- Holds a loose lifting ring on top of a wire plant cover.
- Datum: the upper face of a flat steel crown plate, 1.5 mm thick, and the cover's axis.
- Eight rib ends lie on the same face and come to within 5.5 mm of the axis. A 3 mm hole is in the middle.
- Netting passes over the crown, with its outer side about 6 mm above the face. One open cell lies over the axis.
- The lifting ring is closed, of 3 mm wire, 31 mm across its wire middles. It is in place before this piece is fixed, must swing from lying on the netting to upright, and can't come off.
- Pull: 100 N straight up.
- 60,000 a year, outdoors, coated in place.

The lifting ring is already closed, so the eye has to come down over it and be fixed at both feet. That makes it a staple, projection-welded to the plate.

Its legs stand 7.5 mm apart between middles. The outer sides reach 5.0 mm from the axis, 0.5 mm short of the rib ends, and 5 mm is left inside for the ring's 3 mm wire and its coat.

The legs are straight for 8 mm, and the half-round bow above puts the inside of the top 10.5 mm over the plate. A 3 mm ring lying on netting at 6 mm still has over 1 mm to move.

The wire is 2.5 mm S355. Taken as a simple beam, the bow sees 100 × 7.5/4 = 188 N mm, or 122 MPa against 355. Its inside radius of 2.5 mm is one wire diameter, which the former bends without cracking.

The model, in CadQuery:

```python
"""Eye."""

import cadquery as cq

EYE_WIRE = 2.5
EYE_R = 3.75
EYE_H = 8  # from the crown ring up to the lifting ring


def eye_path():
    """A staple that stands on the crown ring."""
    return (
        cq.Workplane("XZ")
        .moveTo(EYE_R, 0)
        .lineTo(EYE_R, EYE_H)
        .threePointArc((0, EYE_H + EYE_R), (-EYE_R, EYE_H))
        .lineTo(-EYE_R, 0)
    )


path = eye_path()
d = EYE_WIRE

result = cq.Workplane("XY", origin=(EYE_R, 0, 0)).circle(d / 2).sweep(path)
```
